- A small gearbox has an idler gear that runs well above the floor. This part carries it at its height.
- Datum: the flat top of a cast seat, 6.5 mm across. A hardened 3 mm pin stands in its centre.
- The gear's underside must lie 7.1 mm above the datum. The gear is sintered steel with a 3.03 mm bore, and turns on the same pin at up to 450 rpm.
- The gear has 0.3 mm of end play in all, set by the parts alone. Assemblers can't shim.
- Load: the gear's teeth are straight, so only its own weight of a few grams presses along the pin.
- A worm wheel and the end of a worm turn beside it, neither nearer than 4.5 mm to the pin's axis.
- Greased, dry and indoors. It must lift off by hand when the gears are regreased.
- Number needed: 200,000 a year.

Only the length matters much here. It is 7.1 mm, and any error comes straight out of the gear's 0.3 mm of end play. Turning suits that: the tube is drilled, faced and parted from bar. Free-cutting brass makes this quick, and it runs well under a greased steel gear.

The 3.1 mm bore leaves 0.1 mm on the pin, so the spacer drops on and lifts off by hand. It may turn with the gear or stand still; either does no harm.

The outside is 4.5 mm. That gives a wall of 0.7 mm, enough of a ring to carry a gear of a few grams, and the whole ring rests on the 6.5 mm seat. It also leaves at least 2.2 mm to the worm wheel and the worm, so a spacer leaning within its play can't touch them.

CAD program (build123d, mm):

```python
"""Gear spacer."""

from build123d import *

UP = (Align.CENTER, Align.CENTER, Align.MIN)
WHEEL_W = 5
WHEEL_L = 6.6
WASHER = (3.2, 7, 0.5)  # ISO 7089
SPACER_D, SPACER_BORE = 4.5, 3.1
MOTOR_D = 31
AXIS_Z = MOTOR_D / 2
WHEEL_Z = AXIS_Z - WHEEL_W / 2
SEAT_Z, IDLER_Z = WHEEL_Z - WASHER[2], WHEEL_Z + WHEEL_L
SPACER_L = IDLER_Z - SEAT_Z
bore = SPACER_BORE
outside = SPACER_D
length = SPACER_L
edge = 0

with BuildPart() as ring:
    Cylinder(outside / 2, length, align=UP)
    if edge:
        chamfer(ring.edges().filter_by(GeomType.CIRCLE), edge)
    Hole(bore / 2)

result = ring.part
```
